Small parts in a tool box tray are kept apart by loose plates that the user lifts out to merge two compartments; 400,000 plates a year. From the tray's centreline and the top of its floor, the side walls stand 38.6 mm out. Folded rims above narrow the way in to 73.3 mm. Below them hang thin skirts, 33 to 34 mm from the centreline, each with a slit 1.88 mm wide, open from 39 to 54 mm high on the tall side and from 26 to 41 mm on the low side. The shut lid's underside slopes from 49 mm at the low side to 60 mm at the tall one, and its pressed fields between hang up to 1.4 mm lower. The plates meet oil, knocks and 60 °C, carry next to no load and must not rattle or drop out.

With hardly any load, the plate can be polypropylene, which bears oil and knocks. It is injection moulded flat and left clear.

It is 72.5 mm wide, so it drops between the rims with 0.4 mm to spare each side and still reaches well through both slits. The price is a gap of about 2.4 mm at each wall. Its top slopes with the lid, about 45 mm high at one edge and 57 mm at the other, so the shut lid keeps it in.

The plate is 1.5 mm thick and slides easily in a 1.88 mm slit. A crush rib 0.45 mm high near each edge, at the height of the slit, brings it to 1.95 mm, which is 0.07 mm tight and stops the rattle.

Shallow recesses, 0.3 mm deep, leave a frame and ribs on one face. The other face is plain, so the mould parts there.

The model, in FreeCAD:

```python
"""Divider. x runs from the tray's centreline toward its tall side, y up from the underside of the tray's floor.
The floor's top, on which the plate stands, is at y = 0.6."""

from math import cos, radians, tan

import FreeCAD as App
import Part
from FreeCAD import Vector

T = 0.6
SLOPE = 50  # walls of the recesses and crush ribs, in degrees from square to the plate's face
HINGE_EASE = 1  # the plate's top lies this much further below the lid at the low side, where the lid is hinged
TRAY_W = 78.5
INNER_H = 60.5
OUTER_H = 45
LID_T = 0.8
LID_TOP = 15
HINGE_IN, HINGE_Z = 7.5, 36
ROOF = 9
DIVIDER_T = 1.5
DIVIDER_W = 72.5
DIVIDER_R = 3
DIVIDER_DROP = 3
DIVIDER_FRAME, DIVIDER_RIB, DIVIDER_SUNK, CELLS = 6, 3, 0.3, 3
NUB_L, NUB_W, NUB_H, NUB_Y, NUB_DROP = 4.5, 1.5, 0.45, 33.5, 15  # crush ribs, 0.07 tight in the coated slits
HINGE_Y = HINGE_IN - TRAY_W / 2


def roof(y, below=0):
    """Height of the shut lid's underside, without its pressed fields, over the underside of the tray's floor."""
    return HINGE_Z + (LID_TOP - LID_T - below) / cos(radians(ROOF)) + (y - HINGE_Y) * tan(radians(ROOF))


def tray_outline(half, floor, below):
    corners = [(-half, floor), (half, floor), (half, roof(half, below)), (-half, roof(-half, below + HINGE_EASE))]
    return [Vector(x, y, 0) for x, y in corners]


def arc_centres(corners, r):
    """Centres of the arcs that round the corners of a counterclockwise polygon."""
    centres = []
    for i, p in enumerate(corners):
        u = (p - corners[i - 1]).normalize()
        v = (corners[(i + 1) % len(corners)] - p).normalize()
        centres.append(p + (v - u) * (r / u.cross(v).z))
    return centres


def rounded(centres, r, z):
    """Wire at height z of arcs about the centres, counterclockwise, and the lines that join them."""
    edges = []
    for i, c in enumerate(centres):
        following = centres[(i + 1) % len(centres)]
        u = (c - centres[i - 1]).normalize()
        v = (following - c).normalize()
        up = Vector(0, 0, z)
        side = Vector(v.y, -v.x, 0) * r
        start = c + up + Vector(u.y, -u.x, 0) * r
        middle = c + up + (u - v).normalize() * r
        end = c + up + side
        edges.append(Part.Arc(start, middle, end).toShape())
        edges.append(Part.LineSegment(end, following + up + side).toShape())
    return Part.Wire(edges)


def tapered(centres, r, height):
    """Solid that narrows from the plate's face, upward or, with a negative height, downward."""
    end_r = r - abs(height) * tan(radians(SLOPE))
    return Part.makeLoft([rounded(centres, r, DIVIDER_T), rounded(centres, end_r, DIVIDER_T + height)], True, True)


half = DIVIDER_W / 2
field = half - DIVIDER_FRAME
outline = rounded(arc_centres(tray_outline(half, T, DIVIDER_DROP), DIVIDER_R), DIVIDER_R, 0)

rib_x = (2 * field + DIVIDER_RIB) / CELLS / 2
rib_y = OUTER_H / 2 + DIVIDER_RIB
rib_dy = OUTER_H / CELLS / 2
rib_half = DIVIDER_RIB / 2
cell_r = DIVIDER_RIB / 3

bottom_left, bottom_right, top_right, top_left = tray_outline(
    field, T + DIVIDER_FRAME, DIVIDER_DROP + DIVIDER_FRAME
)


def field_top(x):
    return top_left.y + (top_right.y - top_left.y) * (x + field) / (2 * field)


columns = [
    (-field, -rib_x - rib_half),
    (-rib_x + rib_half, rib_x - rib_half),
    (rib_x + rib_half, field),
]
low_rib, high_rib = rib_y - rib_dy, rib_y + rib_dy
cells = []
for x0, x1 in columns:
    rows = [
        (bottom_left.y, low_rib - rib_half, low_rib - rib_half),
        (low_rib + rib_half, high_rib - rib_half, high_rib - rib_half),
        (high_rib + rib_half, field_top(x0), field_top(x1)),
    ]
    for y, y0, y1 in rows:
        corners = [Vector(x0, y, 0), Vector(x1, y, 0), Vector(x1, y1, 0), Vector(x0, y0, 0)]
        cells.append(tapered(arc_centres(corners, cell_r), cell_r, -DIVIDER_SUNK))

nubs = []
for x, y in [(NUB_Y, INNER_H - NUB_DROP), (-NUB_Y, OUTER_H - NUB_DROP)]:
    reach = (NUB_L - NUB_W) / 2
    nubs.append(tapered([Vector(x - reach, y, 0), Vector(x + reach, y, 0)], NUB_W / 2, NUB_H))

divider = Part.Face(outline).extrude(Vector(0, 0, DIVIDER_T))
divider = divider.cut(cells).multiFuse(nubs).removeSplitter()

result = divider
Part.show(result)
```
